The cable door's latch bar must carry a stud into the cubicle, where a claw holds it down until the cable is earthed. Design the bracket between bar and stud.

Places in mm: x right of the panel's centre, y inward from the frame's face, z above the floor. The bar's free edge is at x 338, its front face at y -24.8. The stud (M8, shoulder 10) seats at x 252, facing the centre line, at y 40, z 755. Bar and bracket rise 25.5 to unlatch. Two round guides of 10 stand on the door at x 308, z 684 and 715.

Door ribs lie at z 545 to 595 and 757 to 807, out to y -1. A cross member starts at z 809. If someone pulls the locked handle, the claw holds the stud down with 1 kN. 2,000 a year, indoors.

The bracket must reach 86 mm sideways and 65 mm inward, and climb past a rib. I cut it from 6 mm S235 by laser, bend it once, weld it to the bar's edge and zinc plate both together.

The flat part lies along the door from z 600 to 730. Raised, it ends at 755.5, just under the upper rib. Only beyond y 0.5, clear of the ribs, does the arm climb to the stud's tapped hole. Its top, at 768, rises to 793.5 and misses the cross member.

One slot, 10.6 mm wide and 67.5 mm long, takes both guides through the whole lift. It is also the weak section: 1 kN at 62 mm from the plate twists the 62.5 mm that are left with 3 x 62,000 / (62.5 x 6²) = 83 MPa, which S235 bears.

CAD program (OpenSCAD, mm):

```openscad
// Door catch. Welded to the cable door's latch bar, it carries the stud that works the interlock's claw: the earth comes off only with the hooks down,
// and they can't be lifted until it is on again.

$fn = 96;

PLATE = 3;
DOOR_FACE = -28;
DOOR_BACK = DOOR_FACE + PLATE;
LATCH_CRANK = 18;
LATCH_X = 352;
LATCH_THROW = LATCH_CRANK * sin(45);
CATCH_X = 308;
CATCH_Z = [684, 715];
LATCH_FACE = DOOR_BACK + 0.2;
LATCH_EDGE = LATCH_X - 14;
LOCK_BAR_X = 246;
LOCK_BAR_T = 6;
LOCK_FACE = LOCK_BAR_X + LOCK_BAR_T / 2;
CATCH_PIN = [40, 755];
CATCH_LEG_X = LOCK_FACE + 3;
CATCH_T = 6;

y = CATCH_PIN[0];
z = CATCH_PIN[1];
low = 600;
top = CATCH_Z[1] + 15;
clear = 0.5;
lift = 2 * LATCH_THROW;
eps = 0.1;

// The arc that rounds corner p, between its neighbours a and b.
function corner_arc(a, p, b, r) =
    let (
        u = (a - p) / norm(a - p),
        v = (b - p) / norm(b - p),
        half = acos(u * v) / 2,
        centre = p + (u + v) / norm(u + v) * r / sin(half),
        from = p + u * r / tan(half) - centre,
        start = atan2(from[1], from[0]),
        sweep = (180 - 2 * half) * sign(cross(p - a, b - p)),
        steps = ceil($fn * abs(sweep) / 360)
    )
    [for (i = [0 : steps]) centre + r * [cos(start + sweep * i / steps), sin(start + sweep * i / steps)]];

// A polygon; a third number rounds that corner.
module outline(corners) {
    n = len(corners);
    xy = [for (c = corners) [c[0], c[1]]];
    polygon([
        for (i = [0 : n - 1])
            each len(corners[i]) == 3
                ? corner_arc(xy[(i + n - 1) % n], xy[i], xy[(i + 1) % n], corners[i][2])
                : [xy[i]]
    ]);
}

// Sheet bent at an inside radius of one thickness.
module folded_plate() {
    translate([0, 0, low])
        linear_extrude(top - low)
            outline([
                [LATCH_EDGE, LATCH_FACE],
                [CATCH_LEG_X, LATCH_FACE, 2 * CATCH_T],
                [CATCH_LEG_X, clear],
                [CATCH_LEG_X + CATCH_T, clear],
                [CATCH_LEG_X + CATCH_T, LATCH_FACE + CATCH_T, CATCH_T],
                [LATCH_EDGE, LATCH_FACE + CATCH_T]
            ]);
}

// The arm that carries the stud; it runs 1 mm into the folded leg.
module arm() {
    translate([CATCH_LEG_X, 0, 0])
        rotate([90, 0, 90])
            linear_extrude(CATCH_T)
                outline([
                    [clear - 1, low],
                    [12, low, 5],
                    [y + 13, z - 30, 30],
                    [y + 13, z + 13, 10],
                    [y - 13, z + 13, 10],
                    [clear, top],
                    [clear - 1, top]
                ]);
}

module slot(w, h) {
    hull()
        for (side = [-1, 1])
            translate([0, side * (h - w) / 2])
                circle(d = w);
}

difference() {
    union() {
        folded_plate();
        arm();
    }

    translate([CATCH_X, LATCH_FACE + CATCH_T + eps, (CATCH_Z[0] + CATCH_Z[1] - lift) / 2])
        rotate([90, 0, 0])
            linear_extrude(CATCH_T + 2 * eps)
                slot(10.6, 11 + CATCH_Z[1] - CATCH_Z[0] + lift);

    translate([CATCH_LEG_X - eps, y, z])
        rotate([90, 0, 90])
            cylinder(d = 8, h = CATCH_T + 2 * eps);
}
```
